- Fixes the top of a drone's landing leg under its battery tray. 600 a year.
- Datum: where the leg's axis meets the tray's underside; x outboard, y along the drone.
- Leg: thin tube, 20 mm outside, leaning 20.5° outward as it goes down. Its top end lies 10 mm from the datum along the axis.
- Tray: 3 mm sheet. Over it, at x = -19.7, runs a side frame with M4 threads at y ±14, in line with 4.5 mm holes in the tray.
- The tray also has 4.5 mm holes at x = 6, y ±16.
- Hard landing: 900 N up the leg, and 53 N m in the plane of its lean.
- In flight: about 100 N pulling the leg out.
- A dealer must be able to change a bent leg. Wet.

The leg pushes hard and pulls gently. So it stands on a solid floor in the socket, and along the leg a slit clamp has only the 100 N to hold. Across the leg it must also hold the landing's 53 N m, which pushes the halves of the slit apart.

The piece is milled from a 6061 block, with sleeve, bore and slit cut on an angle plate at 20.5°. The bore is 20.15 mm and 38 mm deep, in a 26 mm sleeve. A 1.5 mm slit divides its lower 28 mm, and two M4 screws, one on each side of the leg, close it evenly. In the 38 mm bore the 53 N m acts as two forces some 25 mm apart, of 2.1 kN each. The lower one lies 22 mm below the slit's end and the screws 18 mm, so they see up to 2.5 kN. Tightened to 2 N m, the two pull with about 5 kN, and the grip holds. Loosening them frees the leg.

The foot is 6 mm thick and 44 mm wide. Two screws go up through it into the frame, and two come down through the tray into threads in the socket. With a pair on each side of the leg's axis, bending in either sense finds one in tension. At 53 N m over 33 mm that is 1.6 kN at most, shared by two M4 screws.

The model, in CadQuery:

```python
"""Leg socket."""

import math
import cadquery as cq

PITCH = {3: 0.5, 4: 0.7, 5: 0.8, 6: 1}  # ISO metric coarse threads
CLEAR = {3: 3.4, 4: 4.5, 5: 5.5, 6: 6.6}  # their clearance holes
CLAMP_PLAY, LEAD_IN = 0.15, 0.6  # slit clamps are bored so much over their drawn tubes, and have a chamfer at the mouth
BAY_X = 102
TRAY_Z = 497
SKID_X = 300
SKID_Z = 20
LEG_D = 20
LEG_LEAN = 20.5
LEG_SEAT = LEG_D + CLAMP_PLAY
LEAN_SIN, LEAN_COS = math.sin(math.radians(LEG_LEAN)), math.cos(math.radians(LEG_LEAN))
LEG_SPAN = (TRAY_Z - SKID_Z) / LEAN_COS  # along the leg, from the skid's axis to the tray
LEG_TOP_X = SKID_X - LEG_SPAN * LEAN_SIN
GRIP_R, GRIP_W, GRIP_LUG, GRIP_SCREW_Y, GRIP_SLIT, GRIP_FILLET = 13, 44, 16, 17, 1.5, 4.2  # slit clamps on the legs
FOOT_T, FOOT_IN, FOOT_SHOULDER, FOOT_L, FOOT_FLOOR, FOOT_SLIT, FOOT_SCREW_Z = 6, -27, 16, 48, 10, 20, 38  # leg socket
FOOT_FRAME_SCREWS = [(BAY_X - LEG_TOP_X, y) for y in (-14, 14)]
FOOT_TRAY_SCREWS, FOOT_THREAD = [(6, y) for y in (-16, 16)], 8.5


def tap(body, places, d, depth):
    """A blind thread, in a core hole that is three pitches deeper."""
    top = body.copyWorkplane(cq.Workplane("XY")).pushPoints(places).hole(d, depth)
    return top.copyWorkplane(cq.Workplane("XY")).pushPoints(places).hole(d - PITCH[d], depth + 3 * PITCH[d])


def grip(length):
    """Round a leg: a sleeve with a screw lug on each side."""
    return (
        cq.Workplane("XY")
        .circle(GRIP_R)
        .extrude(length)
        .union(cq.Workplane("XY").rect(GRIP_LUG, GRIP_W).extrude(length))
        .edges("|Z")
        .filter(lambda e: 1 < abs(e.Center().y) < GRIP_R)
        .fillet(GRIP_FILLET)
    )


def grip_screws(z, d, depth):
    return (
        cq.Workplane("YZ", origin=(GRIP_LUG / 2, 0, z))
        .pushPoints([(side * GRIP_SCREW_Y, 0) for side in (-1, 1)])
        .circle(d / 2)
        .extrude(-depth)
    )


def down_leg(body):
    """In a leg socket: z points down the leg."""
    return body.rotate((0, 0, 0), (0, 1, 0), 180 - LEG_LEAN)


def foot_side():
    inner, outer = [(FOOT_SHOULDER * LEAN_SIN + s * GRIP_R * LEAN_COS, -FOOT_SHOULDER * LEAN_COS + s * GRIP_R * LEAN_SIN) for s in (-1, 1)]
    slope = LEAN_SIN / LEAN_COS
    knee = (inner[0] + (inner[1] + FOOT_T) * slope, -FOOT_T)
    return (
        cq.Workplane("XZ")
        .polyline([(FOOT_IN, 0), (FOOT_IN, -FOOT_T), knee, inner, outer, (outer[0] + outer[1] * slope, 0)])
        .close()
        .extrude(GRIP_W / 2, both=True)
        .edges("|Y")
        .edges(cq.selectors.NearestToPointSelector((knee[0], 0, knee[1])))
        .fillet(6.2)
    )


seat = (
    cq.Workplane("XZ")
    .polyline([
        (0, FOOT_FLOOR),
        (LEG_SEAT / 2, FOOT_FLOOR),
        (LEG_SEAT / 2, FOOT_L - LEAD_IN),
        (LEG_SEAT / 2 + LEAD_IN, FOOT_L),
        (0, FOOT_L),
    ])
    .close()
    .revolve(360, (0, 0), (0, 1))
)
slit = cq.Workplane("XY", origin=(0, 0, FOOT_SLIT)).box(GRIP_SLIT, GRIP_W, FOOT_L, centered=(True, True, False))

socket = (
    foot_side()
    .union(down_leg(grip(FOOT_L - FOOT_SHOULDER).translate((0, 0, FOOT_SHOULDER))))
    .cut(down_leg(seat))
    .cut(down_leg(slit))
    .cut(down_leg(grip_screws(FOOT_SCREW_Z, 4, GRIP_LUG)))
    .cut(down_leg(grip_screws(FOOT_SCREW_Z, CLEAR[4], GRIP_LUG / 2)))
    .copyWorkplane(cq.Workplane("XY"))
    .pushPoints(FOOT_FRAME_SCREWS)
    .hole(CLEAR[4], FOOT_T + 1)
)

result = tap(socket, FOOT_TRAY_SCREWS, 4, FOOT_THREAD)
```
